Needed, 4,000 a year: the bearing for a fishing reel's crank shaft, 11.96 mm in diameter, in an aluminium side plate 5.5 mm thick with a 16 mm reamed hole. It fixes the distance between two gears, so it must sit true. Measured from the plate's outer face, a gear turns 7.8 mm inward, and a collar on the shaft begins 18.8 mm outward. On the way out the bearing passes a 16.5 mm hole in a cover whose top is 18.5 mm from the plate. A round boss, 32.2 mm across, stands on the same face with its centre 27 mm from the shaft's. The hand pushes sideways on the crank with up to 166 N, 92 mm out from the plate. On the crank's 76 mm arm, that push loads the teeth of a second gear on the shaft, centred 18.8 mm inward, with up to 790 N. The bearing is greased, and some spray reaches its outer end.

The hand's push has a long lever, so the bearing should be as long as its neighbours allow. Mine runs from 7.7 mm inside the plate's face to 18.7 mm outside, 26.4 mm in all, and stops 0.1 mm short of gear and collar. With the push 73 mm beyond its outer end, its ends carry about 630 and 460 N from the hand. The gear's teeth push 11 mm beyond its inner end and add about 330 and 1,120 N. Once a turn the two pushes are opposed, and the ends then carry about 960 and 1,580 N.

Phosphor bronze runs well on a hard shaft and needs no separate bush. It is turned from bar, and the 12 mm bore is reamed. A 15.98 mm spigot in the plate's hole sets the gear distance.

Only 5.5 mm of plate can't hold 166 x 92 = 15.3 N m of tilt from the hand and 790 x 18.8 = 14.9 N m from the teeth, so a flange 28 mm across and 3 mm thick lies on its face with four M3 screws. With both tilts together the worst screw pulls just under 1,000 N, and a stainless M3 of class 70 yields at about 2,260 N. The flange would run into the boss, and flats 18 mm apart bring it clear by 1.9 mm.

CAD program (FreeCAD, mm):

```python
"""Sleeve. Z runs outward along the shaft's axis; the plate's outer face is at z = 20.5 (FACE)."""

from math import cos, radians, sin

import FreeCAD as App
import Part
from FreeCAD import Vector


def polar(r, angle):
    return r * cos(radians(angle)), r * sin(radians(angle))


FACE = 20.5
HIGH_GEAR_Z = (6.7, 12.7)
DRIVE_D = 12
SLEEVE_D = 16
SLEEVE_FLATS = 18
SLEEVE_FLANGE, SLEEVE_T, SLEEVE_SCREWS = 28, 3, [polar(11, a) for a in (30, 150, 210, 330)]
COVER_Z = (37.5, 39)
SLEEVE = [
    (DRIVE_D / 2, HIGH_GEAR_Z[1] + 0.1),
    (SLEEVE_D / 2 - 0.01 - 0.5, HIGH_GEAR_Z[1] + 0.1),
    (SLEEVE_D / 2 - 0.01, HIGH_GEAR_Z[1] + 0.1 + 0.5),
    (SLEEVE_D / 2 - 0.01, FACE),
    (SLEEVE_FLANGE / 2, FACE),
    (SLEEVE_FLANGE / 2, FACE + SLEEVE_T - 0.3),
    (SLEEVE_FLANGE / 2 - 0.3, FACE + SLEEVE_T),
    (SLEEVE_D / 2, FACE + SLEEVE_T),
    (SLEEVE_D / 2, COVER_Z[1] + 0.2 - 0.3),
    (SLEEVE_D / 2 - 0.3, COVER_Z[1] + 0.2),
    (DRIVE_D / 2, COVER_Z[1] + 0.2),
]

profile = Part.makePolygon([Vector(0, r, z) for r, z in SLEEVE + SLEEVE[:1]])
sleeve = Part.Face(profile).revolve(Vector(0, 0, 0), Vector(0, 0, 1), 360)

# flats on the flange
sleeve = sleeve.common(Part.makeBox(40, SLEEVE_FLATS, 100, Vector(-20, -SLEEVE_FLATS / 2, -50)))

# screw holes through the flange
screws = [Part.makeCylinder(3.2 / 2, SLEEVE_T, Vector(x, y, FACE)) for x, y in SLEEVE_SCREWS]
sleeve = sleeve.cut(screws)

result = sleeve
Part.show(result)
```
